This gear drives a 3.2 t gantry bridge along a hardened helical rack of normal module 4, right hand, 19.53°, pressure angle 20°. From the gear's outer face as datum, the rack's teeth lie between -3 and 36 mm, and a bearing ring on the 40 mm shaft begins at 72 mm. The shaft ends 0.5 mm behind the outer face, and a 50 mm washer screwed to its end holds the gear against that ring. The shaft brings torque through a 12 x 8 x 63 mm key centred at 36 mm. One gear may have to pass the whole peak force of 8.5 kN, in both directions. The bridge travels at 1.2 m/s from a gearbox turning at 300 rpm at most. Oil comes from a foam wheel on the rack, the hall is dusty, and our shop can't grind tooth flanks. Make 20 a year.

Speed sets the size. With 20 teeth the pitch diameter is 4 x 20 / cos 19.53° = 84.9 mm, and 300 rpm gives 1.33 m/s. The helix is left-handed to suit the rack.

The teeth are 40 mm wide and start at the outer face, so 36 mm of them meet the rack. At 8.5 kN the root stress is about 8,460 / (36 x 4) x 2.8 = 165 MPa. Wear against a hardened rack matters more, so the gear is 16MnCr5, case-hardened. Its flanks stay as hobbed, thinned for 0.2 mm of backlash, which leaves room for hardening distortion.

A 64 mm hub carries the bore on to 72 mm, where it stops against the bearing ring and covers the whole key. Over the key groove, 3.3 mm deep, 8.7 mm of hub remain. The groove is broached before hardening and the bore ground after it.

The model, in CadQuery:

```python
"""Large pinion."""

import math
import cadquery as cq


def sin(a):
    return math.sin(math.radians(a))


def cos(a):
    return math.cos(math.radians(a))


def tan(a):
    return math.tan(math.radians(a))


MODULE = 4
WIDTH = 40
HUB = 64
LENGTH = 72
BORE = 40
KEY_W, KEY_HUB = 12, 3.3  # DIN 6885 A, with the depth in the hub
TEETH = 20
PRESSURE_ANGLE = 20
BACKLASH = 0.2
HELIX = math.degrees(math.acos(0.3 * math.pi))  # 19 deg 31' 42": the pitch along the rack is a third of ten modules


def pitch_radius(module, teeth=TEETH):
    return module * teeth / 2 / cos(HELIX)


def tooth_outline(module, teeth, backlash):
    """The transverse section of an involute helical gear, with a tooth on +x."""
    r = pitch_radius(module, teeth)
    pressure = math.atan(tan(PRESSURE_ANGLE) / cos(HELIX))
    base, tip, root = r * math.cos(pressure), r + module, r - 1.25 * module

    def involute(a):
        return math.tan(a) - a

    def half(radius):
        return math.degrees(math.pi / 2 / teeth - backlash / 2 / r + involute(pressure) - involute(math.acos(min(1, base / radius))))

    def polar(radius, a):
        return (radius * cos(a), radius * sin(a))

    radii, step = [base + (tip - base) * (k / 4) ** 1.5 for k in range(5)], 360 / teeth
    rounding = [(base, half(base)), (root + 0.12 * module, half(base) + 0.05 * step), (root, 0.43 * step)]  # as the hob's tip leaves it
    sketch = cq.Workplane("XY").moveTo(*polar(base, -half(base)))
    for a in (k * step for k in range(teeth)):
        down = [polar(radius, a + b) for radius, b in rounding]
        up = [polar(radius, a + step - b) for radius, b in reversed(rounding)]
        sketch = (
            sketch.spline([polar(radius, a - half(radius)) for radius in radii[1:]], includeCurrent=True)
            .threePointArc(polar(tip, a), polar(tip, a + half(tip)))
            .spline([polar(radius, a + half(radius)) for radius in reversed(radii[:-1])], includeCurrent=True)
            .threePointArc(down[1], down[2])
            .threePointArc(polar(root, a + step / 2), up[0])
            .threePointArc(up[1], up[2])
        )
    return sketch.close()


def left_helix(module, teeth, width, backlash):
    twist = math.degrees(width * tan(HELIX) / pitch_radius(module, teeth))
    return tooth_outline(module, teeth, backlash).twistExtrude(width, -twist)


hub = cq.Workplane("XY", origin=(0, 0, WIDTH)).circle(HUB / 2).extrude(LENGTH - WIDTH)
keyway = cq.Workplane("XY").box(BORE / 2 + KEY_HUB, KEY_W, LENGTH, centered=(False, True, False))

piece = (
    left_helix(MODULE, TEETH, WIDTH, BACKLASH)
    .union(hub)
    .cut(cq.Workplane("XY").circle(BORE / 2).extrude(LENGTH))
    .faces(">Z")
    .chamfer(1)
    .cut(keyway)
)

result = piece
```
